The drive electronics at the rear of a robot joint need a removable cover, on a housing 118 mm across, 119.2 mm over the bead at its rim, with a 111 mm bore whose end is cut at a slant. Measured along the joint's axis from the rim's lowest point, the rim climbs to 24 mm on the opposite side, which is 0°; a foam ring on it has to be squeezed to 1.4 mm, leads stand up to 34 mm high, and three hexagonal posts, 5.5 mm across flats and with M3 threads, end at 36 mm, on a radius of 49.5 mm at 60°, 180° and 300°. People work beside the arm and lean on it; 450 covers a year are needed.

With 450 a year of one shape, a mould pays over a few years, and PC-ABS takes knocks. The cap is a drum with 1° of draft, a broad bevel and a lower edge cut parallel to the slanted rim.

Its bosses stand on the three posts, and these stops set the foam's squeeze, however hard the screws are pulled. Each boss is 8 mm deep, with the seat of the screw's head sunk 4 mm, so the top comes to 44 mm. The inside is at 39.6 mm, clear of the leads.

A post may be tightened with a corner outward, 52.7 mm from the axis. The plain sloping inside of the bevel would meet that corner 0.4 mm before the boss is seated, and leave the foam at 1.8 mm. So the wall is relieved to a circle 8 mm across round each post, up to the boss's face at 36 mm, which clears the corner by 0.8 mm.

The screws' pockets run out through the bevel, where a cap screw's head, 3 mm high, would stand about 0.6 mm proud at its outer edge. So the screws are M3 x 8 with button heads, 1.65 mm high, which stay below the surface.

A lip 110.7 mm across reaches 2 mm into the housing's bore and centres the cap. The wall is 4.4 mm thick so that it can carry this lip inside the foam's seat. That is thick for a moulding: it costs cooling time and may show sink marks. A small bead runs along the edge.

The part in build123d (millimetres):

```python
"""Large cap. z runs along the joint's axis toward the cap's top; the housing rim's lowest point is at z = 112."""

import math
from functools import cache
from typing import NamedTuple
from build123d import *

class Module(NamedTuple):
    """A joint module. Its axis is z, from the rim of the part that it drives (0) back to its cap; its port looks along +x."""

    name: str
    radius: float  # barrel
    front: float  # where the housing begins
    rim: tuple  # the slanted rear rim: on the far side, on the port's side
    top: float  # top of the cap
    room: float  # bore behind the motor
    port_z: float
    port_x: float
    port_d: float
    pilot: float  # the output flange's diameter, and the port's recess
    plate: float  # depth of that recess
    groove: tuple  # spanner groove: root diameter, width
    bolt: tuple  # coupling: thread, length, circle, keyhole
    washer: tuple  # captive on that bolt: outside, thickness
    rib: float
    gear: tuple  # reducer: outside, output, input and bore diameters
    gear_z: tuple  # its output face, ring face and seat
    gear_screws: tuple  # thread, length, circle, count
    out_screws: tuple  # thread, length, circle, pairs
    stator: tuple  # outside, over the windings, bore, stack, end winding
    rotor: float  # bore of the magnet ring
    rotor_screws: tuple  # thread, length, circle, count
    bearing: tuple  # number, bore, outside, width
    clip: tuple  # circlip: groove diameter, thickness
    carrier_z: tuple  # seat and back of the rear carrier
    tube: tuple  # wire tube: outside, bore, flange
    tube_bearing: tuple  # carries its rear end in the rotor shaft: number, bore, outside, width
    spring: tuple  # the brake's nested wave spring: outside, bore, strip, turns
    preload: tuple  # its free and fitted height, and newtons
    shim: float  # outside of the hardened shims on both faces of the brake star
    brake_r: float  # the brake pin's distance from the axis
    brake: tuple  # pin, and width of the star's arms
    solenoid: tuple  # diameter, length, nose thread, nose length
    bracket_screws: tuple  # thread, length, and place from the pin
    reader_lift: float
    post: tuple  # cap posts: radius, length
    standoff_r: float
    board_r: float
    torque: tuple  # N m: rated, peak
    speed: float


LARGE = Module(
    "Large", radius=59, front=11, rim=(112, 136), top=156, room=111, port_z=74.5, port_x=66, port_d=114, pilot=109, plate=5,
    groove=(85, 6.5), bolt=(5, 14, 96, 10), washer=(9, 2), rib=3, gear=(110, 85, 42, 21), gear_z=(12, 23, 46), gear_screws=(4, 30, 102, 12),
    out_screws=(4, 20, 72, 6), stator=(85, 79, 63, 26, 5), rotor=51, rotor_screws=(3, 35, 35.5, 4), bearing=(6805, 25, 37, 7),
    clip=(23.9, 1.2), carrier_z=(90, 98), tube=(17, 12, 36), tube_bearing=(6702, 15, 21, 4), spring=(32.5, 25.5, 0.4, 5), preload=(5, 3, 490), shim=35,
    brake_r=28.5, brake=(5, 8), solenoid=(15, 15, 10, 6), bracket_screws=(4, 20, 8, 9.5), reader_lift=20, post=(49.5, 50), standoff_r=42, board_r=50,
    torque=(135, 207), speed=150)  # rated: the motor's 1.8 N m x 101 x 0.75
PROUD, BEAD = 0.6, 2.5  # the bead along the edge: how far it stands out from the housing's barrel, and its height
POST_ANGLES = (60, 180, 300)
CAP_BOSS, CAP_DRAFT, CAP_LIP = 8, 1, 2
POST_ROOM = 8  # across the relief in the wall round each post, which may stand with a corner outward
GASKET_GAP = 1.4
CLEAR = {2: 2.4, 2.5: 2.9, 3: 3.4, 4: 4.5, 5: 5.5, 6: 6.6, 8: 9}
CUT, KEEP = Mode.SUBTRACT, Mode.INTERSECT


def disc(d, z0, z1, mode=Mode.ADD):
    with Locations((0, 0, (z0 + z1) / 2)):
        Cylinder(d / 2, abs(z1 - z0), mode=mode)


def around(r, angles, z=0, down=False):
    """Places on a circle, with x outward; down turns them over."""
    return [Rot(0, 0, a) * Pos(r, 0, z) * Rot(180 * down, 0, 0) for a in angles]


def rim_plane(m, lift=0):
    return Plane((0, 0, sum(m.rim) / 2 + lift), x_dir=(2 * m.radius, 0, m.rim[1] - m.rim[0]), z_dir=(m.rim[0] - m.rim[1], 0, 2 * m.radius))


def cap_radius(m, z):
    return m.radius - 0.3 - (z - m.rim[0]) * math.tan(math.radians(CAP_DRAFT))


@cache
def cap_dome(m, inset):
    """A cap's outside, or its room if set in by the wall: a drafted drum with a broad rounded bevel."""
    low, top, bevel = m.rim[0] - 10, m.top - inset, 0.13 * m.radius - 0.6 * inset
    with BuildPart() as dome:
        with BuildSketch(Plane.XZ) as section:
            edge = cap_radius(m, top - bevel) - inset
            Polygon((0, low), (cap_radius(m, low) - inset, low), (edge, top - bevel), (edge - bevel, top), (0, top), align=None)
            fillet([v for v in section.vertices() if v.X > 1 and v.Y > low + 1], 5 - inset)
        revolve(axis=Axis.Z)
    return dome.part


@cache
def cap_bosses(m):
    with BuildPart() as bosses:
        with BuildSketch(Plane.XY.offset(m.top - CAP_BOSS)):
            with Locations(*around(m.post[0] + 4, POST_ANGLES)):
                SlotCenterToCenter(8, 10)
        extrude(amount=CAP_BOSS, taper=-2)
        add(cap_dome(m, 1.5), mode=KEEP)
    return bosses.part


@cache
def make_cap(m):
    with BuildPart() as bead:
        disc(2 * (m.radius + PROUD), m.rim[0] - 5, m.top)
        split(bisect_by=rim_plane(m, GASKET_GAP + BEAD), keep=Keep.BOTTOM)
    with BuildPart() as lip:
        disc(m.room - 0.3, m.rim[0] - 5, m.top)
        split(bisect_by=rim_plane(m, -CAP_LIP), keep=Keep.TOP)
        split(bisect_by=rim_plane(m, GASKET_GAP + 1), keep=Keep.BOTTOM)
    with BuildPart() as cap:
        add(cap_dome(m, 0))
        add(bead.part)
        split(bisect_by=rim_plane(m, GASKET_GAP), keep=Keep.TOP)
        add(lip.part)
        add(cap_dome(m, cap_wall(m)), mode=CUT)
        add(cap_bosses(m))
        with Locations(*around(m.post[0], POST_ANGLES, m.top - CAP_BOSS / 2)):
            Cone(3.1, 3.3, CAP_BOSS, align=(Align.CENTER, Align.CENTER, Align.MIN), mode=CUT)  # for a button head: a cap screw's would stand out of the bevel
            Cone(CLEAR[3] / 2, CLEAR[3] / 2 + 0.1, CAP_BOSS / 2, align=(Align.CENTER, Align.CENTER, Align.MAX), mode=CUT)
            disc(POST_ROOM, -CAP_BOSS, -CAP_BOSS / 2, CUT)  # up to the boss's face
    return cap.part


def cap_wall(m):
    """Thick enough to carry the lip that pilots the cap in the housing."""
    return m.radius - m.room / 2 + 0.9


result = make_cap(LARGE)
```
